- Carries the moving end of a drag chain beside a robot's track carriage.
- Datum: the top corner of the carriage, where its end and side edges meet.
- The carriage has two M8 threads 28 mm in from the end edge, and 28 and 68 mm in from the side edge.
- The chain's end rests on top of this part. Its foot is 30 × 129 mm, with two M8 threads 122 mm beyond the end edge, and 110 and 210 mm beyond the side edge.
- The chain's first hinge pin lies 160 mm beyond the end edge; the links droop from there.
- Load: 300 N down at the chain's middle, and some pull along the track.
- Indoors, dusty. Yearly need: 100.

Both fixings lie on one level, so a flat plate is enough: laser-cut S235, 9.53 mm thick, with no bends.

A foot 42 mm wide sits on the carriage and widens outside it into a shelf for the chain. The shelf ends 150 mm beyond the carriage, 10 mm short of the first hinge pin, so that the links can droop.

The neck at the carriage's side edge is the weak section. 300 N acts 160 mm out, which makes 48 N m. The neck's modulus is 42 × 9.53² / 6 = 636 mm³, so bending gives 75 MPa. The load also sits 151 mm to one side; the twist brings the total to about 100 MPa, well under the steel's 235.

Four 9 mm holes take M8 screws. The inner corner is rounded at 20 mm where the neck meets the shelf.

CAD program (FreeCAD, mm):

```python
"""Chain bracket. The carriage's top corner lies at X -400, Y 470, Z 0; its end edge faces -X, its side edge +Y."""

import math

import FreeCAD as App
import Part
from FreeCAD import Vector

CLEAR = {3: 3.4, 4: 4.5, 5: 5.5, 6: 6.6, 8: 9, 10: 11, 12: 13.5, 16: 17.5, 20: 22, 24: 25}
CHAIN_Y = 630
CHAIN_PITCH = 76
CHAIN_END_X = -560
CHAIN_PLATE_T = 9.53
CHAIN_PLATE = [(-392, 385, 8), (-350, 385, 8), (-350, 710, 20), (-550, 710, 8), (-550, 550, 8), (-392, 480, 20)]
CHAIN_PLATE_SPOTS = [(-372, 402), (-372, 442)]
CHAIN_SPOTS = [(CHAIN_PITCH / 2, y) for y in (-50, 50)]


def outline(corners):
    """A face through corners (x, y, radius)."""
    points = [Vector(x, y, 0) for x, y, radius in corners]
    arcs = []
    for i, (x, y, radius) in enumerate(corners):
        corner = points[i]
        back = (points[i - 1] - corner).normalize()
        ahead = (points[(i + 1) % len(points)] - corner).normalize()
        half = back.getAngle(ahead) / 2
        reach = radius / math.tan(half)
        middle = corner + (back + ahead).normalize() * (radius / math.sin(half) - radius)
        arcs.append((corner + back * reach, middle, corner + ahead * reach))
    edges = []
    for i, (start, middle, end) in enumerate(arcs):
        edges.append(Part.Arc(start, middle, end).toShape())
        edges.append(Part.LineSegment(end, arcs[(i + 1) % len(arcs)][0]).toShape())
    return Part.Face(Part.Wire(edges))


def moved(spots, dx, dy):
    return [(x + dx, y + dy) for x, y in spots]


plate = outline(CHAIN_PLATE).extrude(Vector(0, 0, CHAIN_PLATE_T))
for x, y in CHAIN_PLATE_SPOTS + moved(CHAIN_SPOTS, CHAIN_END_X, CHAIN_Y):
    plate = plate.cut(Part.makeCylinder(CLEAR[8] / 2, CHAIN_PLATE_T + 2, Vector(x, y, -1)))

result = plate
Part.show(result)
```
